We need the right-hand longitudinal member of a pallet transfer car's chassis. Measure y along the member from the car's middle, and z from the floor.

Two 80 mm square cross tubes, tops at z = 170, meet its inner face at y = -285 and 220; so does a motor plate from y = 15 to 180. Two wheel-housing pads, 90 long and 60 high, meet its outer face at y = -380 and 380, centred at z = 130. The two faces are 80 apart. A deck bearer 80 wide lies on top from y = -460 to 430. Its lower wall, 5 thick, has 11 mm holes on the centreline at y = -250 and 305 for M10 screws put in from above. The deck must come off again with hand tools.

Deck legs press down through the bearer at y = -305, 45 and 395 with up to 4 kN each. Indoors, dusty. 20 a year.

The neighbours ask for a straight member with flat sides 80 mm apart, so I take square hollow section 80 x 80 x 5 in S235, sawn to 890 mm. It covers the bearer's full length and both pads.

The pads act as supports 760 apart. Three legs at 4 kN give about 850 N m under the middle leg. Even if the bearer above took none of it, that is about 26 MPa, so the wall isn't set by strength alone: it also has to hold welds and bolted joints without crushing.

At y = -250 and 305 the top wall has 11 mm holes for the deck screws. Opposite each, the bottom wall has a 25 mm hole, through which a socket brings the M10 nut up to the inside of the top wall. Without these holes the nuts, 210 and 125 from the ends, would be hard to reach. All four are drilled in a jig before welding. The ends stay open, and the tube is painted with the chassis.

The model, in OpenSCAD:

```openscad
// Right side tube. The origin lies on its axis, abreast of the car's middle and 130 above the floor.

$fn = 96;

eps = 0.01;
CLEAR = 11;  // M10, ISO 273 medium
TUBE = 80;
TUBE_WALL = 5;
SIDE_FRONT = -460;
SIDE_REAR = 430;
DECK_SCREW_Y = [-250, 305];
SOCKET_HOLE = 25;

module rounded_square(size, r) {
    offset(r = r) square(size - 2 * r, center = true);
}

// A cold-formed hollow section to EN 10219.
module tube_section(size, wall) {
    difference() {
        rounded_square(size, 2 * wall);
        rounded_square(size - 2 * wall, wall);
    }
}

difference() {
    translate([0, SIDE_REAR, 0])
        rotate([90, 0, 0])
            linear_extrude(SIDE_REAR - SIDE_FRONT)
                tube_section(TUBE, TUBE_WALL);

    for (y = DECK_SCREW_Y) {
        translate([0, y, TUBE / 2 - TUBE_WALL - eps])
            cylinder(d = CLEAR, h = TUBE_WALL + 2 * eps);
        translate([0, y, -TUBE / 2 - eps])
            cylinder(d = SOCKET_HOLE, h = TUBE_WALL + 2 * eps);
    }
}
```
